A hydraulic travel drive hangs on this plate at the rear of a crawler's track frame. All sizes are from the sprocket axis.

- The frame's end plate stands 165 mm forward; this plate is welded to it on edge. The end plate reaches from 119 below the axis to 74 above.
- The drive's housing has a 144 mm pilot, a 196 mm flange and eighteen M8 threads on a 170 mm circle, the first 10 degrees from the forward line. A 6 mm dowel stands 85 mm forward.
- An 8 mm guard strip will be rolled and welded round the plate's edge and to the end plate. It lies from 4 to 66 mm inboard of the drive's mounting face.
- The track pulls forward 70 mm outboard of the mounting face, with 13.8 kN in driving and up to 39 kN when a stone jams in it. Drive torque is 2,000 N m.
- The left and right drives must be in line after welding.
- Plate and guard may reach no lower than 130 mm below the axis.
- 400 are needed a year.

The overhung pull bends the plate hardest where it meets the end plate. It is 18 mm thick there, 3 of them outboard of the mounting face, so the lever is 76 mm and 13.8 × 76 = 1.05 kN m. The plate is 162 mm high there: 1,050,000 / (162 × 18² / 6) = 120 MPa. Direct pull and torque add about 30, which S355 carries. Under the drive the plate is milled to 15 mm, but there the drive's own flange stiffens it. A jammed stone's 39 kN would put about 350 MPa on the bare plate even without torque, and S355 of this thickness yields at 345, so there the guard must work as its flange: together they see about 170 MPa.

The outline is one 104 mm arc running into two straight edges, level below and sloping above, so a single rolled strip can follow it. With the guard it reaches 112 mm down.

It is plasma-cut from 18 mm plate, with stock left in the bore. Welding the guard would pull a finished bore oval, so the 144 mm bore, the eighteen 9 mm holes and the 6.5 mm dowel hole are cut in the welded frame, both sides in one setting.

That alone doesn't bring the drives in line: the flange follows the plate's face, and each millimetre that welding pulls it across 196 mm tilts the drive by 0.3 degrees. So the plate has 3 mm of stock outboard, and the mounting face is milled back to 15 mm over a 200 mm circle in the same setting as the bore. Outside that circle the stock stays on. All plates are cut alike, but the milling makes them right and left, as mirror images; the program draws the right one.

The model, in CadQuery:

```python
"""Right drive plate, outboard side on +z; the left one is its mirror image.

Its mounting face, bore and holes are cut in the welded frame, since welding tilts the face and draws the ring oval.
"""

import math
import cadquery as cq

FRAME_REAR = 185
END_PLATE_T = 20
DRIVE_PLATE_T = 15  # under the drive's flange
FACE_STOCK, FACE_D = 3, 200  # outboard; milled off within this circle
DRIVE_PLATE_R = 104
GUARD_SLOPE = 17
PILOT_D = 144
DRIVE_SCREWS = 18
DRIVE_PCD = 170
CLOCK_HOLE = 6.5
CLEAR = {5: 5.5, 6: 6.6, 8: 9, 10: 11, 12: 13.5}


def polar(r, angle):
    return r * math.cos(math.radians(angle)), r * math.sin(math.radians(angle))


def circle_of(d, count, phase=0):
    return [polar(d / 2, phase + 360 * i / count) for i in range(count)]


DRIVE_PLATE_L = FRAME_REAR - END_PLATE_T


def guard_outline(r, z):
    """Round about the drive, level below and falling to the end plate above."""
    top = polar(r, 90 - GUARD_SLOPE)
    return (
        cq.Workplane("XY", origin=(0, 0, z))
        .moveTo(*top)
        .threePointArc((-r, 0), (0, -r))
        .lineTo(DRIVE_PLATE_L, -r)
        .lineTo(DRIVE_PLATE_L, top[1] - (DRIVE_PLATE_L - top[0]) * math.tan(math.radians(GUARD_SLOPE)))
        .close()
    )


DRIVE_HOLES, DRIVE_CLOCK = circle_of(DRIVE_PCD, DRIVE_SCREWS, 180 / DRIVE_SCREWS), (DRIVE_PCD / 2, 0)

result = (
    guard_outline(DRIVE_PLATE_R, -DRIVE_PLATE_T / 2)
    .extrude(DRIVE_PLATE_T + FACE_STOCK)
    .faces(">Z")
    .workplane(origin=(0, 0, 0))
    .pushPoints([(0, 0)])
    .hole(FACE_D, FACE_STOCK)  # the milled mounting face
    .pushPoints([(0, 0)])
    .hole(PILOT_D)
    .pushPoints(DRIVE_HOLES)
    .hole(CLEAR[8])
    .pushPoints([DRIVE_CLOCK])
    .hole(CLOCK_HOLE)
)
```
